Design the left side rail of a 100 kg combat robot's welded floor frame; one is needed a year. Measured from its front end, four 25 mm square cross tubes meet its inner face at 12.5, 333.5, 741.5 and 882.5 mm, the last one flush with the rear end at 895 mm; the floor sheet takes M6 screws into its underside at 158.5, 248.5, 488.5 and 818.5 mm, and the side skin and a chain bracket take M6 screws into its outer face at 695.5 and 106.5 mm, all reached from outside only. A 4 mm plate on the inner face carries the outer wheel bearing at 618.5 mm, which pushes up with about 3.7 kN when the robot lands from a fall; mass is scarce.

The bearing load sets the section. It falls between the cross tubes at 333.5 and 741.5 mm, so a simply supported span sees 3.7 kN × 285 × 123 / 408 = 318 N m. A 25 x 25 x 1.5 mm box tube has a section modulus of about 0.97 cm³, which gives 330 MPa. That is just under the 355 MPa yield of S355, before the bearing plate adds its own stiffness, and mild steel would bend.

Box tube also gives flat faces for the cross tubes to butt on and for the bearing plate to lie against. It is sawn square to 895 mm.

A 1.5 mm wall is too thin to tap for M6, and nobody can reach inside to hold a nut. The six holes are therefore 9 mm, for blind rivet nuts: four through the underside and two through the outer face. Each goes through one wall only, so the opposite wall stays whole. The nuts' flat heads stand 1.5 mm proud of the tube, and the floor sheet and side skin rest on them.

The part in CadQuery (millimetres):

```python
"""Left member."""

import cadquery as cq

NOSE_X, TAIL_X = 150, 1048
SKIRT_SCREW_X, ANCHOR_SCREW_X = 847, 258
TUBE, TUBE_WALL, TUBE_CORNER = 25, 1.5, 3
RIVET_NUT_HOLE, RIVET_NUT_HEAD = 9, 1.5  # M6 blind rivet nuts
FRAME_FRONT = NOSE_X + RIVET_NUT_HEAD
FRAME_REAR = TAIL_X - RIVET_NUT_HEAD
FLOOR_SCREW_X = (310, 400, 640, 970)


def box_tube(size, wall, corner, length):
    """Square tube along X from 0 to length on its centre line."""
    bore = size - 2 * wall
    outer = cq.Workplane("YZ").rect(size, size).extrude(length).edges("|X").fillet(corner)
    inner = cq.Workplane("YZ").rect(bore, bore).extrude(length).edges("|X").fillet(corner - wall)
    return outer.cut(inner)


def frame_tube(length, under, beside, side=1, size=TUBE):
    """A member along X, with holes for rivet nuts in its underside and in one side."""
    under_holes = (
        cq.Workplane("XY", origin=(0, 0, -size / 2))
        .pushPoints([(x, 0) for x in under])
        .circle(RIVET_NUT_HOLE / 2)
        .extrude(2 * TUBE_WALL, both=True)
    )
    side_holes = (
        cq.Workplane("XZ", origin=(0, side * size / 2, 0))
        .pushPoints([(x, 0) for x in beside])
        .circle(RIVET_NUT_HOLE / 2)
        .extrude(2 * TUBE_WALL, both=True)
    )
    return box_tube(size, TUBE_WALL, TUBE_CORNER, length).cut(under_holes).cut(side_holes)


side = -1

result = frame_tube(
    FRAME_REAR - FRAME_FRONT,
    [x - FRAME_FRONT for x in FLOOR_SCREW_X],
    [x - FRAME_FRONT for x in (ANCHOR_SCREW_X, SKIRT_SCREW_X)],
    side,
)
```
